A linear actuator that lifts a sampling boat's net is pinned at its rear between two side plates; this is the starboard one, 25 a year. Take x aft from the rear crossbar's back face and y up from the centreline of the 20 mm square beam below it. The plate lies on the beam's side, which has a 6.2 mm slot with M5 nuts, and the crossbar's face covers y = 10 to 30 mm. Flanged steel sleeves, 9.5 mm across and reaching 5.9 mm in, go under the screws.

The actuator's 20 mm wide eye turns on a 6 mm pin at x = 20, y = 63.6 mm. Its wider gearbox ends 13 mm ahead of the pin and reaches 19 mm below it. A cross pin stands behind, its front at x = 58.5 mm. The plate takes 375 N fore or aft, in spray.

The load lies in the plate's plane, so PETG printed flat and solid puts the layers along the pull. At 25 a year that needs no tooling.

The front edge bears on the crossbar when the actuator pulls. The foot ends at x = 58 mm, 0.5 mm from the cross pin, which takes the push. Neither direction relies on screw friction to stop the plate sliding.

Above y = 40 mm the front edge steps back to x = 10 mm, clear of the gearbox. That is the weakest section, about 32 mm deep and 5.6 mm thick: 375 x 23.6 / 974 = 9 MPa.

The plate is 6 mm thick on the beam and 0.4 mm thinner above it, which gives the eye side play. Keys 5.8 mm wide enter the slot and keep the nuts in place. The two screw holes, at x = 10 and 48 mm, are 9.7 mm for the sleeves, which nip the plastic by 0.1 mm and then bear on the beam.

The model, in FreeCAD:

```python
"""Starboard anchor plate. x runs back from the rear crossbar, on which it bears, and y up from the beam's slot."""

import math

import FreeCAD as App
import Part
from FreeCAD import Vector

LEAD_IN = 0.5
PROFILE = 20
HALF = PROFILE / 2
BAR_PITCH = 200
FRONT_X = 195
DECK_Z = 243
REAR_X = FRONT_X + BAR_PITCH
BEAM_Z = DECK_Z - PROFILE
KEY_W, KEY_H = 5.8, 1.4  # printed keys that enter a slot
PIVOT = (167, 0, 231)
ARM_LEAN = 3
ARM_LEN = 155
ROD_PIN = (-44, 58)
PLATE_T = 6
PLATE_PAD, NUT_ROOM = 0.4, 3.1
PLATE_SLEEVE_HOLE = 9.7
PIN_HOLE = 6.2
PIN_TO_PIN = 305
ANCHOR_R = 10
ANCHOR_LEN = 58
ANCHOR_SCREWS = (10, 48)
X = Vector(1, 0, 0)
Z = Vector(0, 0, 1)


def block(x0, x1, y0, y1, z0, z1):
    return Part.makeBox(x1 - x0, y1 - y0, z1 - z0, Vector(x0, y0, z0))


def rod(d, start, way, length):
    return Part.makeCylinder(d / 2, length, start, way)


def line(a, b):
    return Part.LineSegment(a, b).toShape()


def rounded(before, corner, after, r):
    """The arc that rounds a corner between two straight sides."""
    u = (before - corner).normalize()
    v = (after - corner).normalize()
    half = u.getAngle(v) / 2
    reach = r / math.tan(half)
    middle = corner + (u + v).normalize() * (r / math.sin(half) - r)
    return Part.Arc(corner + u * reach, middle, corner + v * reach)


def keyed_plate(outline, ends, screws):
    """A side plate on z = 0. Its pad lies on a profile, whose slot runs along x, and gives the actuator's eye its side play.
    Keys enter the slot on both sides of each screw's nut, and keep it in its place."""
    stops = [ends[0], *(at + s * NUT_ROOM for at in sorted(screws) for s in (-1, 1)), ends[1]]
    plate = outline.extrude(Z * PLATE_T)
    plate = plate.cut(block(-1, ARM_LEN, HALF, ARM_LEN, PLATE_T - PLATE_PAD, PLATE_T + 1))
    bottom = min(plate.Faces, key=lambda f: f.CenterOfMass.z)
    plate = plate.makeChamfer(LEAD_IN, bottom.Edges)
    keys = [block(a, b, -KEY_W / 2, KEY_W / 2, PLATE_T, PLATE_T + KEY_H) for a, b in zip(stops[::2], stops[1::2])]
    plate = plate.multiFuse(keys).removeSplitter()
    for at in screws:
        plate = plate.cut(rod(PLATE_SLEEVE_HOLE, Vector(at, 0, 0), Z, PLATE_T + KEY_H))
    return plate.removeSplitter()


INLET = App.Placement(Vector(*PIVOT), App.Rotation(Vector(0, 1, 0), -ARM_LEAN))
ROD_EYE = INLET.multVec(Vector(ROD_PIN[0], 0, ROD_PIN[1]))
ANCHOR_EYE = ROD_EYE + X * PIN_TO_PIN
ANCHOR_CORNER = Vector(REAR_X + HALF, 0, BEAM_Z)

eye = Vector(ANCHOR_EYE.x - ANCHOR_CORNER.x, ANCHOR_EYE.z - ANCHOR_CORNER.z, 0)
corners = [Vector(0, -HALF, 0), Vector(ANCHOR_LEN, -HALF, 0), Vector(ANCHOR_LEN, HALF, 0),
           Vector(eye.x + ANCHOR_R, eye.y, 0), Vector(eye.x - ANCHOR_R, eye.y, 0),
           Vector(eye.x - ANCHOR_R, HALF + 1.5 * PROFILE, 0), Vector(0, HALF + PROFILE, 0)]
arcs = [rounded(corners[i - 1], corners[i], corners[i + 1], 4) for i in range(3)]
rim = Part.Wire([
    arcs[0].toShape(),
    line(arcs[0].EndPoint, arcs[1].StartPoint),
    arcs[1].toShape(),
    line(arcs[1].EndPoint, arcs[2].StartPoint),
    arcs[2].toShape(),
    line(arcs[2].EndPoint, corners[3]),
    Part.Arc(corners[3], eye + Vector(0, ANCHOR_R, 0), corners[4]).toShape(),
    line(corners[4], corners[5]),
    line(corners[5], corners[6]),
    line(corners[6], arcs[0].StartPoint),
])
pin_hole = Part.Wire(Part.Circle(eye, Z, PIN_HOLE / 2).toShape())
outline = Part.Face(rim).cut(Part.Face(pin_hole)).Faces[0]

result = keyed_plate(outline, (1, ANCHOR_LEN - 1), ANCHOR_SCREWS)
Part.show(result)
```
